The bolted deck of our demolition robot needs a landing on each side of the chassis; one design, turned round, should serve both. Coordinates are from the slew axis.

The landing lies directly under the 20 mm deck. It is welded to a tub wall at y = 185 to 200 and to a skirt whose inner face is at y = 389. Both stand at full height from x = -280 to 280. Hood ledges are welded to its two ends, from y = 190 to 380.

The deck comes down on M16x40 bolts at y = 345, x = ±45, ±135 and ±225, and at x = ±240, y = 212 and 275. The turret can lift one side with 36 kN. Slew-ring screws, M12, end flush with the deck's underside at (±38, 237) and (±109, 214); nothing may touch their tips. 80 a year.

The bolts need threads that can be reached with the deck on, so the landing itself is tapped. M16x40 bolts through a 20 mm deck leave 20 mm. I make the plate 20 mm thick to use all of it, 1.25 times the thread's diameter. Shared by the six outer bolts, 36 kN is 6 kN each.

S355 plate is laser-cut to 560 × 204 mm, so that it covers the tub wall's top edge and meets the skirt for welding. The ten threads are drilled and tapped in a jig.

The ring screws would end right on the plate's face, so it has a window from x = -190 to 190 and y = 205 to 305, with 25 mm corners. That clears all four tips and leaves 32 mm of steel between the window and the outer bolt holes. The plate is symmetrical about x = 0, so it fits either side when turned round.

The part in CadQuery (millimetres):

```python
"""Deck seat."""

import cadquery as cq

HALF_WIDTH = 397
TUB_Y = 185
SPONSON_T = 8
DECK_X = 280
DECK_T = 20
DECK_BOLTS = [(x, 345) for x in range(-225, 226, 90)] + [(x, y) for x in (-240, 240) for y in (212, 275)]

opening = (
    cq.Workplane("XY", origin=(0, TUB_Y + DECK_T, 0))
    .box(2 * 190, 305 - TUB_Y - DECK_T, DECK_T, centered=(True, False, False))
    .edges("|Z")
    .fillet(25)
)

bolt_holes = cq.Workplane("XY").pushPoints(DECK_BOLTS).circle(16 / 2).extrude(DECK_T)

result = (
    cq.Workplane("XY", origin=(0, TUB_Y, 0))
    .box(2 * DECK_X, HALF_WIDTH - SPONSON_T - TUB_Y, DECK_T, centered=(True, False, False))
    .cut(opening)
    .cut(bolt_holes)
)
```
